Design the arm that carries one wheel of a mobile robot and swings through 20° against a spring strut. 1,200 a year, outdoors in spray.

Datum: the axle's centre, in the middle of the arm's width; x toward the strut, z up.
- Pivot at (−45, 12): an 8 mm pin in a bracket fork 24.2 wide, whose slot ends 15 above the pin. Two flanged bushes, 8 × 10 × 8 with 1 mm flanges, go into the arm.
- Strut at (45, −21): an eye 8 thick, on a 6 mm pin.
- Axle: Ø16 with a flat 6.5 above its centre, gripped over 40 mm of length. A separate clamp plate, 40 × 40, presses on the flat by four M5 screws at (±13.5, ±13.5).
- The hub's face is 24 from the arm's middle plane.
- Loads: 1,140 N upward at the tyre, 74 mm to one side; 35 N m about the axle.

The side offset rules this arm. 1,140 N × 74 mm is 84 N m of twist, and the strut, pinned at its end, can't take it. It all goes through the tongue to the pivot. At its neck the tongue is 22 mm wide and about 15 mm high, which gives some 75 MPa of shear. Milled 7075-T6 carries that with a good margin.

The tongue's 22 mm plus two bush flanges make 24, in a fork of 24.2. The body is 40 mm wide to grip the axle's full length, and leaves 4 mm to the hub. The axle lies in a 16 mm bore that is open at the top. The arm's upper face is at 5.5, 1 mm below the axle's flat, so the clamp bears on the axle and not on the arm. The M5 threads are 11.5 mm deep, with 3 mm of wall to the bore. The strut end is a fork 30 mm wide with a 9 mm slot. All three cross bores are reamed in one set-up, to keep them parallel.

CAD program (CadQuery, mm):

```python
"""Swing arm. About the axle, which lies along y."""

from math import acos, atan2, cos, dist, sin
import cadquery as cq

WHEEL_D = 200
AXLE_Z = WHEEL_D / 2
CORNERS = {"front right": (1, -1), "rear right": (-1, -1), "rear left": (-1, 1), "front left": (1, 1)}
SIDES = (-1, 1)
PITCH = {2.5: 0.45, 3: 0.5, 4: 0.7, 5: 0.8, 6: 1}
STRUT_U = 45
STRUT_Z = 79
PIVOT_U = -45
PIVOT_Z = 112
PIN_D = 6
ARM_W, TONGUE_W, TONGUE_U, FORK_W, FORK_U, FORK_SLOT = 40, 22, -24, 30, 30, 9
ARM_TOP, ARM_PAD, PIVOT_R, EYE_R = 5.5, 20, 10, 9
CLAMP_SCREWS = [(a * 13.5, b * 13.5) for a, b in CORNERS.values()]
PIVOT_BUSH = 10
AXLE_D = 16


def tap(body, face, points, m, depth):
    """Blind threads, drilled three pitches deeper."""
    body = body.copyWorkplane(face).pushPoints(points).hole(m, depth)
    return body.copyWorkplane(face).pushPoints(points).hole(m - PITCH[m], depth + 3 * PITCH[m])


def block(x, y, z):
    """A box from x[0] to x[1], and so on; one number is a width about the middle."""
    spans = [(-s / 2, s / 2) if isinstance(s, (int, float)) else sorted(s) for s in (x, y, z)]
    centre = tuple((a + b) / 2 for a, b in spans)
    return cq.Workplane("XY", origin=centre).box(*(b - a for a, b in spans))


def tangent(point, centre, radius, side):
    a = atan2(point[1] - centre[1], point[0] - centre[0]) + side * acos(radius / dist(point, centre))
    return centre[0] + radius * cos(a), centre[1] + radius * sin(a)


ARM_PIVOT, ARM_EYE = (PIVOT_U, PIVOT_Z - AXLE_Z), (STRUT_U, STRUT_Z - AXLE_Z)


def arm_blank():
    neck, nose, heel = (TONGUE_U, ARM_TOP), (ARM_PAD, ARM_TOP), (-18, -14)
    start = tangent(neck, ARM_PIVOT, PIVOT_R, 1)
    near = cq.selectors.NearestToPointSelector
    return (
        cq.Workplane("XZ", origin=(0, ARM_W / 2, 0))
        .moveTo(*start)
        .lineTo(*neck)
        .lineTo(*nose)
        .lineTo(*tangent(nose, ARM_EYE, EYE_R, -1))
        .threePointArc((ARM_EYE[0] + EYE_R, ARM_EYE[1]), tangent(heel, ARM_EYE, EYE_R, 1))
        .lineTo(*heel)
        .lineTo(*tangent(heel, ARM_PIVOT, PIVOT_R, -1))
        .threePointArc((ARM_PIVOT[0] - PIVOT_R, ARM_PIVOT[1]), start)
        .close()
        .extrude(ARM_W)
        .edges(near((neck[0], 0, neck[1])) + near((heel[0], 0, heel[1])))
        .fillet(7)
    )


arm = arm_blank()
for s in SIDES:
    arm = arm.cut(block((-70, TONGUE_U), (s * TONGUE_W / 2, s * ARM_W), 80))
    arm = arm.cut(block((FORK_U, 70), (s * FORK_W / 2, s * ARM_W), 80))
arm = arm.cut(cq.Workplane("XY", origin=(FORK_U + 20, 0, -40)).slot2D(40, FORK_SLOT).extrude(80))

side = cq.Workplane("XZ", origin=(0, -ARM_W / 2, 0))
arm = arm.copyWorkplane(side).pushPoints([(0, 0)]).hole(AXLE_D, ARM_W)
arm = arm.cut(block(AXLE_D, ARM_W, (0, ARM_TOP)))
arm = arm.copyWorkplane(side).pushPoints([ARM_PIVOT]).hole(PIVOT_BUSH, ARM_W)
arm = arm.copyWorkplane(side).pushPoints([ARM_EYE]).hole(PIN_D, ARM_W)
arm = tap(arm, cq.Workplane("XY", origin=(0, 0, ARM_TOP)), CLAMP_SCREWS, 5, 11.5)

result = arm
```
